An outrigger sticks out level from the side of a test bench and carries the elbow of a folded robotic arm. It needs a support from below.

The datum is the corner where the outrigger's underside meets the bench's upright side.

- Outrigger: 44 mm wide and 465 mm long, with M8 screws coming down through it at 111, 239 and 367 mm from the datum. They reach 16 mm below its underside.
- Bench side: 322 mm high, with M8 screws coming out of it at 42, 142 and 242 mm below the datum. They reach 15 mm beyond its face.
- Load: 30 N down, 432 mm out and 53 mm to one side of the outrigger's middle, where a head widens it, plus the outrigger's own weight. People will also bump into it.
- It should sag as little as can be, as the arm's parking place depends on it. Its mass is not limited.
- Two a year.

A triangle carries the load mostly by push and pull, so it sags far less than a bare rail. The arm's 13 N·m, taken about the brace's heel 226 mm below the top side screw, pulls that screw with only about 57 N. The load's 53 mm to one side adds a twist of 1.6 N·m. Even the outrigger alone, which is 28 mm thick, would sag less than 0.01 mm from that.

One piece of 30 mm 6061-T6 tooling plate, milled round, replaces a welded frame that would have to be straightened. Thirty millimetres also leaves 11 mm of metal each side of an M8 thread in the edge.

It runs 386 mm along the outrigger and 268 mm down the side, which takes in all six screws. The top and slanted bars are 50 mm wide and the upright one 40 mm. The window between them has R8 corners, so that an ordinary end mill can cut through the full thickness.

All threads are 19 mm deep, more than either set of screws reaches. They are drilled from two edges in a jig.

The part in FreeCAD (millimetres):

```python
"""Brace. The origin is the middle of the bench's top, x runs out along the outrigger and z up; the brief's datum lies at x = 150, z = -28."""

import math
import FreeCAD as App
import Part
from FreeCAD import Vector

PITCH = {1.6: 0.35, 2: 0.4, 2.5: 0.45, 3: 0.5, 4: 0.7, 5: 0.8, 6: 1, 8: 1.25}  # ISO 261 coarse
TAP_DRILL = {1.6: 1.25, 2: 1.6, 2.5: 2.05, 3: 2.5, 4: 3.3, 5: 4.2, 6: 5, 8: 6.8}
DRILL_POINT = 140
PLATE = (300, 284, 28)
RAIL_SCREWS = (261, 389, 517)
BRACE_T, BRACE_END, BRACE_NOSE, BRACE_SLOPE, BRACE_BAR, BRACE_R = 30, 536, 29, 33.5, 50, 8
BRACE_SCREWS = (-70, -170, -270)


def cos(a):
    return math.cos(math.radians(a))


def tan(a):
    return math.tan(math.radians(a))


def prism(points, half):
    """An outline in x and z, extruded to half on each side of y = 0."""
    corners = [Vector(x, -half, z) for x, z in points]
    face = Part.Face(Part.makePolygon(corners + corners[:1]))
    return face.extrude(Vector(0, 2 * half, 0))


def tapped(mouth, way, thread, depth):
    """The cutter of a blind tapped hole that runs from its mouth along way."""
    pilot = TAP_DRILL[thread] / 2
    runout = 2 * PITCH[thread]
    point = pilot / tan(DRILL_POINT / 2)
    return Part.makeCylinder(thread / 2, depth, mouth, way).multiFuse([
        Part.makeCylinder(pilot, runout, mouth + way * depth, way),
        Part.makeCone(pilot, 0, point, mouth + way * (depth + runout), way),
    ])


RIGHT = Vector(1, 0, 0)
DOWN = Vector(0, 0, -1)


def brace_holes():
    outrigger_screws = [tapped(Vector(x, 0, -PLATE[2]), DOWN, 8, 19) for x in RAIL_SCREWS]
    box_screws = [tapped(Vector(PLATE[0] / 2, 0, z), RIGHT, 8, 19) for z in BRACE_SCREWS]
    return outrigger_screws + box_screws


def make_brace():
    x0, top, nose = PLATE[0] / 2, -PLATE[2], -PLATE[2] - BRACE_NOSE
    heel = nose - (BRACE_END - x0 - BRACE_BAR / 2) * tan(BRACE_SLOPE)
    left, rail = x0 + 40, top - BRACE_BAR
    slope = nose + BRACE_BAR / cos(BRACE_SLOPE)  # the window's slanted side passes the nose at this height

    window = prism([
        (left, rail),
        (BRACE_END - (slope - rail) / tan(BRACE_SLOPE), rail),
        (left, slope - (BRACE_END - left) * tan(BRACE_SLOPE)),
    ], BRACE_T)
    window = window.makeFillet(BRACE_R, [e for e in window.Edges if e.BoundBox.YLength > BRACE_T])

    brace = prism([
        (x0, top),
        (BRACE_END - 6, top),
        (BRACE_END, top - 6),
        (BRACE_END, nose),
        (x0 + BRACE_BAR / 2, heel),
        (x0, heel),
    ], BRACE_T / 2)
    brace = brace.cut(window)
    for hole in brace_holes():
        brace = brace.cut(hole)
    return brace


result = make_brace()
Part.show(result)
```
